Design the large plate of a children's building kit. One plate is a toy crane's deck, one its bridge, one ties its base.

Datum: plate centre, x lengthwise. Neighbours plug in on a 7 mm grid with pegs 3.3 mm long, 4.2 mm on the stem and 4.48 mm over two gripping pads.

- As bridge: pegs from below at x ±56, y ±7, ±21 and ±35. Shafts of 4.2 mm turn freely at (0, −14) and (−14, 7).
- As deck: turntable shafts of 4.2 mm at (−49, 0) and (−21, 0), and pins from below at (−35, ±14). Boom pegs enter from above at (−35, ±14), (−21, ±14) and (−7, ±14).
- Two lead plugs, 7.5 × 6.2 mm, pass through the middle one after the other.
- Other blocks plug into the edges, with pegs 14 mm apart.

A caught hook puts 0.35 N m on the deck. Indoor use, with drops. 60,000 a year.

The bridge pegs at ±56 and ±35 mm set 17 × 11 holes, so the plate is 121.4 × 79.4 mm. It is injection moulded in ABS.

Holes are 4.4 mm: the 4.48 mm pads grip, and a 4.2 mm shaft turns with 0.2 mm of play. At (−35, ±14) pegs enter from both faces. Two of 3.3 mm need 6.6 mm, so the plate is 7 mm thick.

Leaving out only the centre hole would give 7.6 mm between the neighbouring rings, with no room for a wall round a 7.5 mm plug. Leaving out three by three gives an 18.4 mm window with a 1.2 mm wall and spares the shafts' holes at 14 mm.

Solid ABS 7 mm thick would sink, so pockets 2.5 mm deep from both faces leave a 2 mm web between ringed holes. The mould parts in the middle plane, and four slides form the edge sockets. These are 3.4 mm deep and break into the outermost holes, so an edge peg blocks the hole behind it.

The model, in FreeCAD:

```python
"""Base plate."""

import math
import FreeCAD as App
import Part
from FreeCAD import Vector

PITCH = 7
HOLE = 4.4  # takes a peg tight and a shaft free
HOLE_MOUTH = 0.4  # countersink at 45 degrees: leads a peg in, and seats a joining pin's collar
BLOCK = 7  # thickness of a block
MARGIN = 4.7  # from a block's last hole to its edge
RING_WALL = 1
RIB = 2.3  # ties neighbouring rings
EDGE_WALL = 1.2
POCKET_DEPTH, POCKET_DRAFT = 2.5, 2
SOCKET_DEPTH = 3.4
CABLE_WINDOW = 2 * PITCH + HOLE  # in the middle of a base plate; a plug passes it
DRAFT = 1
SLOPE = math.tan(math.radians(DRAFT))
O = Vector(0, 0, 0)
Z = Vector(0, 0, 1)
NX, NY = 17, 11
RING = HOLE / 2 + RING_WALL


def row(count):
    return [(i - (count - 1) / 2) * PITCH for i in range(count)]


def grid(nx, ny):
    return [(x, y) for x in row(nx) for y in row(ny)]


def heading(shape, x, y, angle):
    return shape.rotated(O, Z, angle).translated(Vector(x, y, 0))


def turned(profile):
    """A body of revolution about z from its (radius, z) outline."""
    points = [Vector(r, 0, z) for r, z in profile]
    return Part.Face(Part.makePolygon(points + points[:1])).revolve(O, Z, 360)


def drafted(x0, x1, y0, y1, height, dx, dy):
    """A block from z = 0 up to the height, where it is wider by dx and dy on each side."""
    wedge = Part.makeWedge(x0, 0, -y1, -y1 - dy, x0 - dx, x1, height, -y0, -y0 + dy, x1 + dx)
    wedge.rotate(O, Vector(1, 0, 0), 90)
    return wedge


def pocket(x0, x1, y0, y1, rings):
    """A drafted pocket that leaves the walls of the rings standing."""
    height = POCKET_DEPTH + 0.1
    d = height * math.tan(math.radians(POCKET_DRAFT))
    walls = [Part.makeCone(RING, RING - d, height, Vector(x, y, 0)) for x, y in rings]
    return drafted(x0, x1, y0, y1, height, d, d).cut(walls).translated(Vector(0, 0, BLOCK / 2 - POCKET_DEPTH))


def window_half():
    """The upper half of the cable window, with conical corners."""
    w = CABLE_WINDOW / 2
    c = w - HOLE / 2
    d = BLOCK * SLOPE
    corner = Part.makeCone(HOLE / 2, HOLE / 2 + d, BLOCK, Vector(c, c, 0), Z, 90)
    corners = [corner.rotated(O, Z, turn) for turn in (0, 90, 180, 270)]
    along_x = drafted(-w, w, -c, c, BLOCK, d, 0)
    along_y = drafted(-c, c, -w, w, BLOCK, 0, d)
    return along_x.multiFuse([along_y] + corners).removeSplitter()


def through_hole(diameter, thickness):
    """Countersunk at both mouths."""
    r, face = diameter / 2, thickness / 2
    return turned([(0, -face), (r + HOLE_MOUTH, -face), (r, HOLE_MOUTH - face), (r, face - HOLE_MOUTH), (r + HOLE_MOUTH, face), (0, face)])


xs, ys = row(NX), row(NY)
a, b = xs[-1] + MARGIN, ys[-1] + MARGIN
h = PITCH / 2

# Between four rings
s = (PITCH - RIB) / 2
star = pocket(-s, s, -s, s, [(-h, -h), (h, -h), (h, h), (-h, h)])
pockets = [star.translated(Vector(x, y, 0)) for x, y in grid(NX - 1, NY - 1) if max(abs(x), abs(y)) > 2 * PITCH]

# Around the window, whose wall cuts the stars short
near = 1.5 * PITCH
wall = CABLE_WINDOW / 2 + EDGE_WALL
bend = wall - RING - near
side_star = pocket(wall - near, s, -s, s, [(h, -h), (h, h)])
corner_star = pocket(-s, s, -s, s, [(bend, bend), (h, -h), (h, h), (-h, h)])
for turn in (0, 90, 180, 270):
    for x, y, shape in ((near, -h, side_star), (near, h, side_star), (near, near, corner_star)):
        pockets.append(shape.translated(Vector(x, y, 0)).rotated(O, Z, turn))

# Between two rings and the outer wall, which lies toward x; a socket takes up one side
e = (PITCH - 4) / 2
free = h - RING
socket_left = pocket(RIB / 2, MARGIN - EDGE_WALL, -e, free, [(0, -h)])
socket_right = pocket(RIB / 2, MARGIN - EDGE_WALL, -free, e, [(0, h)])
for i, x in enumerate(row(NX - 1)):
    half_star = socket_left if i % 2 == 0 else socket_right
    pockets += [heading(half_star, x, ys[-1], 90), heading(half_star, x, ys[0], 270)]
for j, y in enumerate(row(NY - 1)):
    half_star = socket_right if j % 2 == 0 else socket_left
    pockets += [heading(half_star, xs[-1], y, 0), heading(half_star, xs[0], y, 180)]

# About z = 0, where the mould parts
lean = SLOPE * BLOCK / 2
half = drafted(-a, a, -b, b, BLOCK / 2, -lean, -lean).cut(window_half()).cut(pockets)
plate = half.fuse(half.mirror(O, Z))

hole = through_hole(HOLE, BLOCK)
left_out = grid(3, 3)
plate = plate.cut([hole.translated(Vector(x, y, 0)) for x, y in grid(NX, NY) if (x, y) not in left_out])

# The room of a peg in the edge of a large plate, along x from the last hole
socket = Part.makeCylinder(HOLE / 2, SOCKET_DEPTH + 2, Vector(MARGIN - SOCKET_DEPTH, 0, 0), Vector(1, 0, 0))
# Sockets alternate: the +y edge and the +x end have them at the outermost holes
sockets = [heading(socket, x, ys[-1], 90) if i % 2 == 0 else heading(socket, x, ys[0], 270) for i, x in enumerate(xs)]
sockets += [heading(socket, xs[-1], y, 0) if j % 2 == 0 else heading(socket, xs[0], y, 180) for j, y in enumerate(ys)]

result = plate.cut(sockets)
Part.show(result)
```
